This link joins the shoulder hub of a robot arm to its elbow fork. Measured from the shoulder axis, square to both joint faces, the hub's face lies at 54 mm and the fork's at 118.5 mm. The hub has M5 threads at x −38.5 and 30, y ±36, and Ø4 dowels at x −4, y ±37; the fork has M5 threads at x −27 and 41.5, y ±36, and dowels at x 7, y ±37. The fork is screwed on first, then the hub; Ø7 holes right through the fork at x 30, y ±36 let a key down to the hub's screws. The hub's face runs from x −46 to 37 and the fork's from −34 to 49, both 88 mm wide, and a cable bundle passes up the middle. The shoulder drive peaks at 96 Nm; at the forward limit the link's front lands on two pads 69 mm from the axis. The arm works indoors, and 1,500 links are needed a year.

The link must be hollow, stiff and screwed from outside. At 1,500 a year a gravity die with one sand core gives that in A356 with little cutting.

Between the faces the body narrows to a neck about 77 by 70 mm, with walls of about 5 mm round the cable passage. The front stays nearly flat where the pads land; they push with 96 / 0.069 = 1.4 kN.

Each joint face has a 7 mm flange, with side pockets 16 mm high for the M5 heads. Peak torque puts 96 / 0.0685 / 2 = 700 N on a lower screw. As the faces are offset, half the screws are open to a key; Ø7 holes through the opposite flange reach the others.

At each face one dowel enters a reamed hole and the other a slot 6 mm long, so the dowels' spacing may scatter.

CAD program (build123d, mm):

```python
"""Arm waist."""

from collections import namedtuple
from functools import cache
from math import cos, radians, sin, tan
from build123d import *

STOCK = 1.5
DRAFT = 1.5
LEAD_IN = 0.4
DOWEL_SLOT = (6, 1.6)  # length and corner radius
SLIP = 0.02
DRILL_POINT = 140
PITCH = {2.5: 0.45, 3: 0.5, 4: 0.7, 5: 0.8, 6: 1, 8: 1.25, 16: 1}
CLEAR = {2.5: 2.9, 3: 3.4, 4: 4.5, 5: 5.5, 6: 6.6, 8: 9}
Flat = namedtuple("Flat", "name on at w h")
Pocket = namedtuple("Pocket", "name on at w h r depth")
Bore = namedtuple("Bore", "name on at d depth fit eased", defaults=[False, False])  # fit: bored, with a lead-in; eased: the lead-in alone
Boss = namedtuple("Boss", "name on d around depth")  # left standing at the origin, in a ring groove
Track = namedtuple("Track", "name on r start end w depth")  # a round-ended groove about the origin
Backface = namedtuple("Backface", "name on d bore")
Drilled = namedtuple("Drilled", "name on at d depth")
Reamed = namedtuple("Reamed", "name on at d depth")
Tapped = namedtuple("Tapped", "name on at d depth")
CENTRE = [(0, 0)]


def grid(us, vs):
    return [(u, v) for u in us for v in vs]


def both(v):
    return -v, v


def mirrored(half):
    """A closed outline from its half on the +v side."""
    return [*half, *[(u, -v, *r) for u, v, *r in reversed(half) if v]]


def top(z, x=0):
    return Plane((x, 0, z), (1, 0, 0), (0, 0, 1))


def under(z, x=0):
    return Plane((x, 0, z), (1, 0, 0), (0, 0, -1))


def side(y, x=0, z=0, lean=0, out=None):
    """Looks sideways from the axis at (x, z); u runs down the link, leaning back by lean."""
    return Plane((x, y, z), (-sin(radians(lean)), 0, -cos(radians(lean))), (0, out or y, 0))


def hole_and_slot(face, spots, depth, d=4):
    """Takes two dowels that stand apart along v: the hole locates, and the slot clocks whatever their distance."""
    return [Reamed("dowel", face, spots[:1], d, depth), Pocket("dowel slot", face, spots[1:], d + SLIP, *DOWEL_SLOT, depth)]


ARM_REAR, ARM_FRONT, ARM_HALF = -54.5, 27.5, 44
SEAM_TILT, SEAMS = 10, (54, 118.5)
NECK_SECTIONS = [(0, 77, 70, 31), (12, 81, 75, 29), (23, 96, 88, 17), (36, 126, 108, 12)]  # from the neck: distance, depth, width, radius
NECK_ROOM_SECTIONS = [(0, 66, 60, 26), (17, 66, 62, 25), (35, 62, 58, 22)]
SEAM_BOLTS = (grid((-38.5, 30), both(36)), grid((-27, 41.5), both(36)))
SEAM_DOWELS = (grid([-4], both(37)), grid([7], both(37)))
SEAM_FLANGE = 7


def in_waist(x, level):
    """Where a line along the arm, x ahead of the shoulder axis, meets a level; the arm leans SEAM_TILT degrees forward from the normal of the joint faces."""
    return (x + level * sin(radians(SEAM_TILT))) / cos(radians(SEAM_TILT)), level


WAIST_WORK = [
    Flat("lower joint face", under(SEAMS[0]), (-4, 0), 90, 96),
    Drilled("lower bolts", under(SEAMS[0]), SEAM_BOLTS[0], CLEAR[5], 20),
    Drilled("driver access", under(SEAMS[0]), SEAM_BOLTS[1][:2], 7, 30), *hole_and_slot(under(SEAMS[0]), SEAM_DOWELS[0][::-1], 5),
    Flat("upper joint face", top(SEAMS[1]), (7, 0), 90, 96),
    Drilled("upper bolts", top(SEAMS[1]), SEAM_BOLTS[1], CLEAR[5], 20),
    Drilled("driver access", top(SEAMS[1]), SEAM_BOLTS[0][2:], 7, 30), *hole_and_slot(top(SEAMS[1]), SEAM_DOWELS[1], 5),
    *[Pocket("bolt pocket", side(y / abs(y) * (ARM_HALF + 0.5), x, level + way * (SEAM_FLANGE + 8)), CENTRE, 16, 18, 3.2, 13.5)
      for level, way, bolts in zip(SEAMS, (1, -1), SEAM_BOLTS) for x, y in bolts],
]


def outline(points):
    """A polygon; a third number rounds that corner."""
    flat = [p[:2] for p in points]
    turning = sum(a[0] * b[1] - a[1] * b[0] for a, b in zip(flat, flat[1:] + flat[:1]))
    with BuildSketch() as sketch:
        Polygon(*(flat if turning > 0 else flat[::-1]), align=None)
        for u, v, *radius in points:
            if radius:
                fillet(sketch.vertices().sort_by_distance((u, v, 0))[0], radius[0])
    return sketch.sketch


def rounded(w, h, r=0, at=(0, 0)):
    with BuildSketch() as sketch:
        with Locations(at):
            RectangleRounded(w, h, r) if r else Rectangle(w, h)
    return sketch.sketch


def discs(d, at=CENTRE):
    with BuildSketch() as sketch:
        with Locations(*at):
            Circle(d / 2)
    return sketch.sketch


def arc_slot(r, start, end, width):
    with BuildSketch() as sketch:
        with BuildLine(mode=Mode.PRIVATE):
            middle = CenterArc((0, 0), r, start, end - start)
        SlotArc(middle, width)
    return sketch.sketch


def raised(sketch, on, height, taper=0, mode=Mode.ADD):
    """Extrudes a sketch from a plane; a negative height goes into it."""
    return extrude(on * sketch, abs(height), dir=on.z_dir * (1 if height > 0 else -1), taper=taper, mode=mode)


def turned(profile, on=Plane.XY, mode=Mode.ADD):
    """Revolves (r, z) points about the plane's normal."""
    revolve(on * (Plane.XZ * outline(profile)), Axis(on.origin, on.z_dir), mode=mode)


def drafted(sketch, half):
    """An (x, z) sketch drawn out to both sides of the parting plane y = 0."""
    with BuildPart() as part:
        raised(sketch, Plane.XZ, half, DRAFT)
        mirror(about=Plane.XZ)
    return part.part


def drill_depth(hole):
    if isinstance(hole, Tapped):
        return hole.depth + 2 * PITCH[hole.d]
    return hole.depth + (0.6 if isinstance(hole, Reamed) else 0)


def drill_size(hole):
    if isinstance(hole, Tapped):
        return round(hole.d - PITCH[hole.d], 2)
    return round(hole.d - 0.2, 1) if isinstance(hole, Reamed) else hole.d


def point_length(d):
    return d / 2 / tan(radians(DRILL_POINT / 2))


def cutter(feature):
    """What one machined feature takes away: above z = 0 for a face, below its mouth at z = 0 for the others."""
    with BuildPart() as tool:
        if isinstance(feature, Flat):
            raised(rounded(feature.w, feature.h, at=feature.at), Plane.XY, 2 * STOCK + 1)
        elif isinstance(feature, Backface):
            raised(discs(feature.d), Plane.XY, STOCK + 0.5)
        elif isinstance(feature, Pocket):
            raised(rounded(feature.w, feature.h, feature.r), Plane.XY, -feature.depth)
        elif isinstance(feature, Track):
            raised(arc_slot(feature.r, feature.start, feature.end, feature.w), Plane.XY, -feature.depth)
        elif isinstance(feature, Bore):
            r = feature.d / 2
            mouth = [(r + LEAD_IN, 0), (r, -LEAD_IN)] if feature.fit or feature.eased else [(r, 0)]
            turned([(0, 0), *mouth, (r, -feature.depth), (0, -feature.depth)])
        elif isinstance(feature, Boss):
            r, wall = feature.d / 2, feature.around / 2
            turned([(r - LEAD_IN, 0), (wall, 0), (wall, -feature.depth), (r, -feature.depth), (r, -LEAD_IN)])
        else:
            r, core, deep = feature.d / 2, drill_size(feature) / 2, drill_depth(feature)
            beyond = [(core, -feature.depth), (core, -deep)] if core < r else []
            turned([(0, 0), (r, 0), (r, -feature.depth), *beyond, (0, -deep - point_length(2 * core))])
    return tool.part


def machine(features):
    """Faces first, then tracks, pockets, bores and bosses, then holes."""
    for kinds in ((Flat, Backface), (Track,), (Pocket, Bore), (Boss,), (Drilled, Reamed, Tapped)):
        tools = [(feature, cutter(feature)) for feature in features if isinstance(feature, kinds)]
        if tools:
            add([feature.on.location * Pos(*spot) * tool for feature, tool in tools for spot in (CENTRE if kinds[0] in (Flat, Track, Boss) else feature.at)], mode=Mode.SUBTRACT)


def crowned(w, h, r):
    """A rounded rectangle whose ends lean away from the parting line."""
    lean = h / 4 * tan(radians(DRAFT + 1))
    return outline(mirrored([(-w / 2 - lean / 2, 0), (1.5 * lean - w / 2, h / 2, r), (w / 2 - 1.5 * lean, h / 2, r), (w / 2 + lean / 2, 0)]))


def hourglass(sections, section, ruled=False):
    neck, middle = sum(SEAMS) / 2, (ARM_REAR + ARM_FRONT) / 2
    rows = [(-t, *rest) for t, *rest in sections[:0:-1]] + sections
    with BuildPart() as part:
        loft([top(neck + t, in_waist(middle, neck + t)[0]) * section(w, h, r) for t, w, h, r in rows], ruled=ruled)
    return part.part


@cache
def waist_body():
    low, high = SEAMS[0] - STOCK - 1, SEAMS[1] + STOCK + 1
    with BuildPart() as body:
        add(drafted(outline([in_waist(ARM_REAR, low), in_waist(ARM_FRONT, low), in_waist(ARM_FRONT, high), in_waist(ARM_REAR, high)]), ARM_HALF))
        add(hourglass(NECK_SECTIONS, crowned), mode=Mode.INTERSECT)
    return body.part


@cache
def waist_room():
    return hourglass(NECK_ROOM_SECTIONS, rounded, True)


body = waist_body()
room = waist_room()
work = WAIST_WORK

with BuildPart() as part:
    add(body)
    add(room, mode=Mode.SUBTRACT)
    machine(work)

result = part.part
```
